Two hatches in the back of a survey drone meet at a bridge, where one spring-loaded bolt holds each of them. Design the channel that guides both bolts.

It lies lengthwise in a recess 27.8 mm wide; the hatches' edges are 80.6 mm apart. The bolts point away from each other. Each is 22 mm long, 8 wide and 6.5 high, slides back 8 mm, and has a tongue 6 mm wide, from 1.4 to 4.9 mm above its underside, that reaches out into the hatch. A finger knob stands 5 mm above each bolt. A 6 mm spring between the bolts is 32.8 mm long when both are out, and pushes with 2 to 4 N. A flat lid, 23.6 × 80 × 1.5 mm, goes over the bolts, with slots for the knobs.

A hatch pushes its tongue up with about 4 N. Dust and sun are normal. The yearly number is 2,000.

The forces are a few newtons, and what counts is that the bolts slide freely, so this is a thin ASA injection moulding that opens upwards in one pull.

The tray is 27 mm wide and 79.8 long at its floor. Floor and sides are 1.6 mm thick and the end walls 1.5 mm; the side rails thin to about 1.35 mm at the top. Inside it is 76.8 mm long: two bolts of 22 and the spring's 32.8. The end walls stop the bolts' shoulders. A slot 6.5 mm wide in each lets the tongue out, with 0.25 mm to spare on each side.

Two ribs, 1.2 mm thick and about 8.6 mm apart, guide the 8 mm bolts. Ribs and end walls stop at 8.35 mm, so the lid rests on them and leaves 0.25 mm over the bolts. The side rails rise to 14 mm, 0.9 mm above the knobs, and shield them.

CAD program (build123d, mm):

```python
"""Latch tray. The channel on the bridge: two rails, and between two ribs the way for the bolts."""

import math
from build123d import *

WALL, RIB_T = 1.6, 1.2  # injection mouldings
SHUT_OFF = 3
LATCH_L = 80
LATCH_W = 27
LATCH_H = 14
BOLT_W = 8
BOLT_H = 6.5
BOLT_PLAY = 0.25
TONGUE_W = 6
TONGUE_Z = 3
LID_Z = WALL + BOLT_H + BOLT_PLAY


def pad(x, y, width, length, radius, z0, z1, draft=0.0):
    """A rounded block that has its size at z0 and widens by the draft towards z1."""
    grow = abs(z1 - z0) * math.tan(math.radians(draft))
    with BuildPart() as part:
        for z, more in ((z0, 0), (z1, grow)):
            with BuildSketch(Plane((x, y, z))):
                RectangleRounded(width + 2 * more, length + 2 * more, radius + more) if radius else Rectangle(width + 2 * more, length + 2 * more)
        loft(ruled=True)
    return part.part.solid()


def cut_away(bodies):
    for body in bodies:
        add(body, mode=Mode.SUBTRACT, clean=False)


def tray_hollows():
    with BuildPart() as room:
        add(pad(0, 0, LATCH_W - 2 * WALL, LATCH_L - 2 * WALL, 0.5, WALL, LATCH_H + 1, 0.6))
        cut_away([pad(side * ((BOLT_W + RIB_T) / 2 + BOLT_PLAY + 0.1), 0, RIB_T, LATCH_L + 2, 0, LID_Z, 0, 0.6) for side in (1, -1)])
        add(pad(0, 0, LATCH_W - 2 * WALL + 0.2, LATCH_L + 4, 0, LID_Z, LATCH_H + 1, SHUT_OFF))
        add(pad(0, 0, TONGUE_W + 2 * BOLT_PLAY, LATCH_L + 4, 0, TONGUE_Z - BOLT_PLAY, LATCH_H + 1, SHUT_OFF))
    return [room.part]


def tray_skin():
    return pad(0, 0, LATCH_W, LATCH_L - 0.2, 1, 0, LATCH_H, 0.6)


with BuildPart() as tray:
    add(tray_skin())
    cut_away(tray_hollows())

result = tray.part
```
